Each rotor of a 27 kg drone stands on an arm. You design the straight member between the arm's hinge fitting and its motor clamp. Distances count from the member's inner end.

- The hinge fitting has a 40.25 mm round socket, 98 mm deep, for gluing. An M4 bolt crosses it horizontally at 21 mm.
- The motor clamp grips a 40 mm round from 418 to 460.5 mm. An M4 screw enters from above at 439 mm to stop the clamp turning.
- The rotor's axis is at 506 mm. It lifts with up to 150 N and twists with 5.6 N m about the vertical.
- A cable with a 16 x 8 mm plug is drawn through, past the bolt.
- Wet, with detergent.
- Low price counts for more than the last 100 g.
- 4,000 a year.

The two neighbours ask for a 40 mm round, and the cable asks for a hollow one. Stock tube gives both. Carbon would save about 0.1 kg, but here price comes first, so it is 6061-T6, sawn to 461 mm and anodised.

With a 1.5 mm wall the section modulus is 1,683 mm³. Bending is greatest where the tube leaves the fitting: 150 N × 408 mm = 61 N m, or 36 MPa, far below the alloy's yield of about 275 MPa. From there to the rotor it bends about 1.4 mm. The bore is 37 mm, and the cross bolt leaves 16.5 mm on either side of it, so the plug passes.

The only other work is drilling in a jig. A 4.1 mm hole goes through both walls at 21 mm. It runs sideways, so it lies at mid-height, where lift causes the least stress. A 4.2 mm hole at 439 mm pierces the top wall only.

The part in FreeCAD (millimetres):

```python
"""Arm tube. It runs along X with Z up. Its inner end is at x = 14, so each x here is 14 more than the brief's distance; only TWIST_SCREW_X counts from the rotor's axis, at x = ARM_L."""

import FreeCAD as App
import Part
from FreeCAD import Vector

ARM_L = 520
ARM_D, ARM_WALL, ARM_FROM, ARM_TO = 40, 1.5, 14, 475
CROSS_BOLT_X = 35
CROSS_BOLT_D = 4.1
TWIST_SCREW_X = -67
TWIST_HOLE_D = 4.2

X, Y, Z = Vector(1, 0, 0), Vector(0, 1, 0), Vector(0, 0, 1)

start, length = Vector(ARM_FROM, 0, 0), ARM_TO - ARM_FROM
tube = Part.makeCylinder(ARM_D / 2, length, start, X)
tube = tube.cut(Part.makeCylinder(ARM_D / 2 - ARM_WALL, length, start, X))

cross_bolt = Part.makeCylinder(CROSS_BOLT_D / 2, 2 * ARM_D, Vector(CROSS_BOLT_X, -ARM_D, 0), Y)
twist_screw = Part.makeCylinder(TWIST_HOLE_D / 2, ARM_D, Vector(ARM_L + TWIST_SCREW_X, 0, 0), Z)

result = tube.cut(cross_bolt).cut(twist_screw)
Part.show(result)
```
